Putty leaves a pump near the floor of a cabinet and has to reach a rubber hose that rises to the mill. Please route the rigid line between them.

Datum is the weld end of the pump's clamp ferrule, 35 x 2, pointing forward. The line ends 88.5 mm ahead, 165 to the left and 108 up, pointing up, in a hose tail of 35 mm. A motor and its posts fill the space up to 57 mm ahead, from 87 mm to the left onward. The front panel is 135 ahead, the deck 81 below.

Two weld-on sockets, 28 mm across, sit on it: one for a pressure switch, pointing up, and one for a relief valve on the lowest run, pointing right and 15° down. Pressure is 6 bar, flow up to 9.7 litres a minute. The line is washed out daily. 200 a year.

The line goes forward, left, then up, round the motor's posts. Welded elbows would put seams inside where putty sets, so it is one 304 tube with two mandrel bends of 55 mm radius.

Size follows the ferrule, 35 x 2. At 6 bar the wall sees 5 MPa, and putty moves at 0.2 m/s, so the section is easily enough.

The bends leave three straights of 33.5, 55 and 53 mm. Each socket needs 28 mm of straight tube. The relief valve's hole is therefore 16.5 mm from the ferrule, in the first straight, and the switch's hole is in the middle of the second. Both are 18 mm and are drilled after bending, so their angles are true to the finished shape.

The crosswise run clears the posts by 14 mm and the panel by 29. The hose above takes up what bending and welding leave.

The model, in CadQuery:

```python
"""Transfer pipe, in the whole mixer's coordinates: the ferrule's weld end is at (-191.5, 200, 370), forward is -X, left is -Y, up is +Z."""

import math

import cadquery as cq

RIGHT = (1, 0, 0)
FAR = (0, 1, 0)
UP = (0, 0, 1)
OUTLET_Y = 200
PIPE_D = 35
PIPE_WALL = 2
PIPE_R = 55
FERRULE_L = 21.5
GASKET_GAP = 1.5
RISER_TOP = 478
SWITCH_HOLE = 18
RELIEF_X = -208
RELIEF_DIP = 15
PUMP_X = 161
PUMP_Z = 370
STATOR_ENDS = (156, 296)
PUMP_FOOT_T = 4
PUMP_FRONT = STATOR_ENDS[1] + 8
PUMP_END = PUMP_FRONT + PUMP_FOOT_T
MILL_X = -170
MILL_Y = 35


def at(x, y, z, up=UP):
    """A workplane whose z axis points along up."""
    return cq.Workplane(cq.Plane(origin=(x, y, z), xDir=FAR if abs(up[0]) > 0.9 else RIGHT, normal=up))


def bent_tube(points, d, wall, r):
    path = cq.Wire.makePolygon([cq.Vector(*p) for p in points]).fillet(r)
    start, following = cq.Vector(*points[0]), cq.Vector(*points[1])
    along = (following - start).normalized().toTuple()
    return at(*points[0], along).circle(d / 2).circle(d / 2 - wall).sweep(path)


CLAMP_L = 2 * FERRULE_L + GASKET_GAP
RISER_X, SWITCH_Y = MILL_X - 2 * PIPE_R, (MILL_Y + OUTLET_Y) / 2
TRANSFER_PATH = [(PUMP_X - PUMP_END - CLAMP_L, OUTLET_Y, PUMP_Z), (RISER_X, OUTLET_Y, PUMP_Z), (RISER_X, MILL_Y, PUMP_Z), (RISER_X, MILL_Y, RISER_TOP)]
SWITCH = at(RISER_X, SWITCH_Y, PUMP_Z)
RELIEF_DIR = (0, math.cos(math.radians(RELIEF_DIP)), -math.sin(math.radians(RELIEF_DIP)))
RELIEF_SOCKET = at(RELIEF_X, OUTLET_Y, PUMP_Z, RELIEF_DIR)

pipe = bent_tube(TRANSFER_PATH, PIPE_D, PIPE_WALL, PIPE_R)
for socket in (SWITCH, RELIEF_SOCKET):
    pipe = pipe.cut(socket.circle(SWITCH_HOLE / 2).extrude(PIPE_D))

result = pipe
```
